- The upper half of a rain boot round a camera head's tilt drive; a lower half closes it along the level plane through the drive's axis.
- Datum: the drive's axis and its output face. The drive is 88 mm across from 9 to 77 mm behind that face. A flat cover ends it at 79.3 mm and has a hook pad 2 mm thick.
- The drive sits in a fixed arm 40 mm high, from 55 to 77 mm, which runs off square to the axis. Screw heads stand 3.2 mm off the arm's inner side.
- The camera's own rain cover turns with the camera. Its cuff, 94 mm across, ends at 20 mm and must not be touched.
- The boot should protect the arm out to 100 mm from the drive's axis.
- 12 a year.

The boot stays with the fixed arm while the camera's cuff turns beside it, so it starts at 22 mm and leaves a 2 mm gap. From there it runs back over the drive and closes flat behind it, where the hook pad holds it.

Cloth over a motor tends to sag onto whatever is near. The 1 mm coated fabric is therefore drawn over a form with ring pleats, 3.5 mm deep at 12.5 mm pitch, which help it to keep its round shape without a wire. Its inside is 92 mm across at the narrowest, 2 mm clear of the drive all round.

A rectangular cuff follows the arm out to 100 mm from the axis. It is 60 mm high inside with both halves on, 10 mm clear above and below, and clears the screw heads on the arm's inner side by about 2 mm. Splitting the boot through the axis lets each half go on with the drive in place. If they only met edge to edge, stitches alone would hold them there, and rain could get in along the seam. The upper half is therefore carried 12 mm farther down, outside the lower one, with hook tape 10 mm wide sewn inside the lap. Tape lies badly over folds 3.5 mm deep, so the lap steps out past the pleats and runs smooth, 2 mm clear of their crests, which is the room that the closed tape takes.

The lower half's designer is asked to end that half at the level plane, without a lap, and to sew a loop strip 10 mm wide along the outside of its edges, straight from crest to crest. The lap is turned up while the lower half goes on, and then pressed down on the strip.

CAD program (CadQuery, mm):

```python
"""Boot upper. The y axis is the drive's axis, with the output face at y = 66 and the drive behind it toward +y; z is up, and the arm runs toward -x."""

import math
import cadquery as cq

COVER = 1.52  # sheet of the drive's flat cover
CLOTH, TAPE = 1, (40, 20, 2)  # coated fabric; hook-and-loop pad
DRIVE_L = 55
DRIVE_END = 77
GASKET_SET = 0.8
TILT_FACE = 66
YOKE_H = 40
SIDE_IN, SIDE_OUT = TILT_FACE + DRIVE_L, TILT_FACE + DRIVE_END
BOOT_FROM, BOOT_R, BOOT_PLEAT, BOOT_PLEATS, BOOT_CUFF = 88, 47, 3.5, 4, -100  # about the tilt axis
LAP = 12  # the upper half laps the lower by a strip of hook tape


def between(low, high):
    return cq.Workplane("XY").box(*(b - a for a, b in zip(low, high)), centered=False).translate(low)


def boot_form(wall, pleat=BOOT_PLEAT):
    """The boot's outside, or with a wall its inside; with no pleat it runs smooth over the crests."""
    end, pitch = SIDE_OUT + GASKET_SET + COVER + TAPE[2] + CLOTH - wall, (SIDE_OUT - 5 - BOOT_FROM) / BOOT_PLEATS
    turns = [2 * math.pi * k / 8 for k in range(-6, 8 * BOOT_PLEATS - 3)]
    pleats = []
    for t in turns:
        lean = math.atan(pleat / 2 * math.sin(t) * 2 * math.pi / pitch)
        pleats.append((BOOT_R + BOOT_PLEAT - pleat / 2 * (1 + math.cos(t)) - wall * math.cos(lean), BOOT_FROM + pitch * t / (2 * math.pi) + wall * math.sin(lean)))
    rim, corner = pleats[-1][0], 7 - wall
    form = (
        cq.Workplane("XY")
        .spline(pleats)
        .lineTo(rim, end - corner)
        .tangentArcPoint((rim - corner, end), relative=False)
        .lineTo(0, end)
        .lineTo(0, pleats[0][1])
        .close()
        .revolve(360, (0, 0, 0), (0, 1, 0))
    )
    cuff = (  # cuff along the arm
        cq.Workplane("YZ")
        .center((SIDE_IN - 6 + wall + end) / 2, 0)
        .rect(end - SIDE_IN + 6 - wall, YOKE_H + 22 - 2 * wall)
        .extrude(BOOT_CUFF - 10)
        .edges("|X")
        .fillet(corner)
    )
    return form.union(cuff)


low = (BOOT_CUFF, BOOT_FROM, 0)
high = (100, 200, 100)

cloth = (
    boot_form(0)
    .intersect(between(low, high))
    .union(boot_form(-TAPE[2] - CLOTH, 0).intersect(between((*low[:2], -LAP), (*high[:2], CLOTH))))  # the lap, and the step out to it
    .cut(boot_form(CLOTH))
    .cut(boot_form(-TAPE[2], 0).intersect(between((-200, 0, -100), (*high[:2], 0))))  # room for the lower half and the tape
)

result = cloth
```
